The stroke of a press is set by turning a sleeve on the crank's eccentric. We need the ring that locks this sleeve to the crank and lets go when the stroke is changed.

It slides on the eccentric, 234.9 in diameter. Distances run from the sleeve's end face. Twelve dogs, 29.9 wide and 11 high, stand on that face, evenly spaced. Six keys in the eccentric, 45 wide and standing 10 proud, lie every 60 degrees from 12 to 68. At every stroke setting, a dog stands in line with each key. A clamping nut bears on the ring's far side at 74, and can be backed off 12.

The worst blow, 1,470 kN acting up to 28.5 off the eccentric's axis, twists the sleeve with 42 kN m. The whole group enters the frame through a 390 bore, beside a sleeve flange of 350 that stands 28.5 off centre, so the ring may be 373 across at most.

Oil reaches it. Quantity: 40 a year.

Dogs in front and keys inside pass the torque from sleeve to crank by shape, so the lock doesn't depend on how hard the nut is tightened.

The keys decide the strength: 42 kN m at 117.5 mm is 357 kN, or 60 kN on each of six. Over 56 x 10 mm that makes about 105 MPa if they share it, which C45 bears without hardening.

The ring is 74 long: 12 for the slots, 56 for the keys and 6 behind them. Twelve slots, 30 wide, run right across the front face. They are 1 mm deeper than the dogs, so the ring seats on its face. Slid back by 12, it is clear of the dogs and still covers the keys. The bore and the keyways have 0.1 mm of play, so it can be moved by hand.

At 350 outside, ring and flange measure 378.5 together and pass the bore.

It is turned from a forged ring. The slots are then milled and the keyways broached.

The model, in CadQuery:

```python
"""Lock ring."""

import cadquery as cq

SLIDING = 0.1
ECCENTRIC_D = 235
RING_D = 350
DOGS = 12
DOG_W = 30
DOG_SLOT = 12
LOCK_RING_L = 74
FEATHER_KEY = (45, 25, 56, 15)
FEATHER_ANGLES = range(0, 360, 60)


def ring(outer, bore, z0, z1, edge=1):
    """A turned ring with broken edges."""
    return (
        cq.Workplane("XY", origin=(0, 0, z0))
        .circle(outer / 2)
        .circle(bore / 2)
        .extrude(z1 - z0)
        .edges("%CIRCLE")
        .chamfer(edge)
    )


def keyway_top(key, bore):
    return bore / 2 + key[1] - key[3] + 0.4


lock = ring(RING_D, ECCENTRIC_D, 0, LOCK_RING_L)

dog_slots = (
    cq.Workplane("XY")
    .polarArray((RING_D + ECCENTRIC_D) / 4, 0, 360, DOGS)
    .rect(RING_D - ECCENTRIC_D, DOG_W)
    .extrude(DOG_SLOT, both=True)
)
lock = lock.cut(dog_slots)

keyway = (
    cq.Workplane("XY")
    .rect(keyway_top(FEATHER_KEY, ECCENTRIC_D), FEATHER_KEY[0] + SLIDING, centered=(False, True))
    .extrude(LOCK_RING_L)
)
for angle in FEATHER_ANGLES:
    lock = lock.cut(keyway.rotate((0, 0, 0), (0, 0, 1), angle))

result = lock
```
